Eight aluminium heater strips in a laboratory instrument float on springs, so that each follows the wells above it. This part carries them. x from the middle, y from the housing's front, in mm.
- Strips: 8 x 74, at x ±20.5, ±65.5, ±74.5 and ±119.5, y 84; up to 105 °C. Each needs 0.5 of travel up and down from its working height, between firm stops.
- Two shoulder screws hang from each strip, at y 66 and 102: shoulder 4 across and 10 long, head 7 across.
- A spring round each shoulder, 6 outside, 11.5 free, 0.255 N/mm. The pair presses a strip up with 2.5 N at working height.
- Six 12 mm posts below and 10 mm spacers above, with M3 screws through both at x 0 and ±140.5, y 34.5 and 125.
- Chamber walls: x ±167, y 16 and 148.
- As little heat as possible may leak into the posts.
- 300 a year.

The strips reach 105 °C and their heat should stay in them. Glass-polyester laminate GPO-3 bears that temperature and conducts several hundred times less heat than aluminium. At 300 a year it is milled from sheet, all from one side.

The shoulder screws set the thickness. Ten millimetres of shoulder less 0.5 mm of travel each way leaves 9 mm. The strip then stops on the tray's top, and the screw's head on its underside.

The springs set the pockets. For 2.5 N a pair is pressed in by 2.5 / (2 x 0.255), about 5 mm, and is then 6.5 mm long. Of this 0.5 mm is the gap under the strip, so the pockets are 6 mm deep. In the 3 mm floor below, a 4.2 mm hole guides each shoulder with 0.1 mm of play a side.

The pockets are 6.7 mm wide. Where two strips stand 9 mm apart, 2.3 mm of wall remains between them. The outline, 298 x 107 mm, takes in all six posts.

The part in FreeCAD (millimetres):

```python
"""Heater tray."""

import FreeCAD as App
import Part
from FreeCAD import Vector

NEST_X = (-70, 70)
NEST_Y = 84
PITCH = 9
HEATED = [x + (column - 6.5) * PITCH for x in NEST_X for column in (1, 6, 7, 12)]
STRIP_Z = 83
GIVE, TRAY_T, POCKET, SHOULDER_D = 0.5, 9, 6, 4  # a seated plate holds each strip in the middle of its travel
TRAY_TOP = STRIP_Z - GIVE
TRAY_Z, SEAT_Z = TRAY_TOP - TRAY_T, TRAY_TOP - POCKET
SPRING_D = 6
POSTS = [(x, y) for x in (-140.5, 0, 140.5) for y in (34.5, 125)]
CLEARANCE = {3: 3.4}
SPRINGS = [(x, NEST_Y + y) for x in HEATED for y in (-2 * PITCH, 2 * PITCH)]


def bore(spots, d, bottom, top):
    return [Part.makeCylinder(d / 2, top - bottom, Vector(x, y, bottom)) for x, y in spots]


def rounded(xs, ys, zs, radius):
    box = Part.makeBox(xs[1] - xs[0], ys[1] - ys[0], zs[1] - zs[0], Vector(xs[0], ys[0], zs[0]))
    corners = [e for e in box.Edges if e.BoundBox.ZLength > (zs[1] - zs[0]) / 2]
    return box.makeFillet(radius, corners)


tray = rounded((-149, 149), (26, 133), (TRAY_Z, TRAY_TOP), 5)
tray = tray.cut(bore(SPRINGS, SPRING_D + 0.7, SEAT_Z, TRAY_TOP + 1))
tray = tray.cut(bore(SPRINGS, SHOULDER_D + 0.2, TRAY_Z - 1, SEAT_Z + 1))
tray = tray.cut(bore(POSTS, CLEARANCE[3], TRAY_Z - 1, TRAY_TOP + 1))

result = tray
Part.show(result)
```
